This cover closes the battery bay in the back of a toy, 150,000 a year, and must open only with a tool; the cells' springs push lengthwise, so it only holds three AA cells (up to 14.5 mm across, 14.7 mm apart) against shaking and prying fingers. The datum is the middle cell's axis at the bay's lower end, with y outward and z up: the bay is 54.5 mm long and 44.4 mm wide, its side walls end at y = 0, its end walls stand on to y = 7.4, and the recess around it spans x = ±24.2 and z = −1.75 to 57.1. The body offers two pockets at x = ±7.35, 5 mm wide, from z = −3.6 to −1.9 behind a lip at y = 6.6, with the lower end wall notched as wide above them from y = 4.9 outward, and at z = 60.5 a tower 9.4 mm wide, ending at y = 7.5, with a thread for a captive M2.5 screw.

Since the bay's side walls stop at the cells' axes, the door is a deep channel that wraps their outer halves. With the door off, fingers can grip the cells. Its inner face lies 7.5 mm from the axes, 0.25 mm clear of the largest cell, and its long corners follow the outer cells.

It is injection moulded in ABS, 1.6 mm thick and 47.6 mm wide, which leaves about 0.4 mm to the recess at each side. The ends are open, because the bay's own end walls stand inside them.

Two tongues, 4.6 mm wide, hook behind the lip at the bottom, so a single screw at the top is enough. It passes through a 2.7 mm hole in a tab over the tower. Four shallow grooves near the lower end give the thumb a grip.

CAD program (CadQuery, mm):

```python
"""Battery door, in the whole toy's coordinates: the brief's datum lies at (0, 25.5, 15)."""

import cadquery as cq

THIN = 1.6
ETCH = 0.35
CELL_PITCH = 14.7
CELL_Y = 25.5
BAY_X = 22.2
BAY_Z = (15, 69.5)
BAY_R = 7.5
DOOR_Y = CELL_Y + BAY_R
DOOR_SCREW_Z, TOWER_R, TONGUE_Y, TONGUE_W = 75.5, 4.7, (30.6, 32), 4.6


def upright(y):
    """The plane across the robot at y: its x is x, its y is z, and its normal points forward."""
    return cq.Workplane("XZ", origin=(0, y, 0))


def door_section(grow, z0, z1):
    """The door's inner section, grown, between two heights."""
    return (
        cq.Workplane("XY", origin=(0, CELL_Y, z0))
        .box(2 * (BAY_X + grow), BAY_R + grow, z1 - z0, centered=(True, False, False))
        .edges("|Z and >Y")
        .fillet(BAY_R + grow - 0.2)
    )


def tower(y):
    z0 = BAY_Z[1] + 0.5
    return (
        upright(y)
        .moveTo(-TOWER_R, z0)
        .lineTo(TOWER_R, z0)
        .lineTo(TOWER_R, DOOR_SCREW_Z)
        .threePointArc((0, DOOR_SCREW_Z + TOWER_R), (-TOWER_R, DOOR_SCREW_Z))
        .close()
        .extrude(-THIN)
    )


low, high = BAY_Z[0] - THIN, BAY_Z[1] + THIN
door = (
    door_section(THIN, low, high)
    .cut(door_section(0, low - 1, high + 1))
    .union(tower(DOOR_Y))
)

# Tongues that hook behind the shell
for s in (1, -1):
    tongue = (
        cq.Workplane("YZ", origin=(s * CELL_PITCH / 2, 0, 0))
        .polyline([
            (TONGUE_Y[0], low + THIN), (TONGUE_Y[0], low - 1.6), (TONGUE_Y[1] - 0.4, low - 1.6),
            (TONGUE_Y[1], low - 1), (TONGUE_Y[1], low),
            (DOOR_Y + 0.5, low), (DOOR_Y + 0.5, low + THIN),
        ])
        .close()
        .extrude(TONGUE_W / 2, both=True)
    )
    door = door.union(tongue)

# Thumb grip
grip = (
    upright(DOOR_Y + THIN)
    .center(0, low + 12)
    .rarray(1, 3, 1, 4)
    .slot2D(16, 1.4)
    .extrude(ETCH)
)
screw_hole = upright(DOOR_Y - 1).center(0, DOOR_SCREW_Z).circle(2.7 / 2).extrude(-4)

result = door.cut(grip).cut(screw_hole)
```
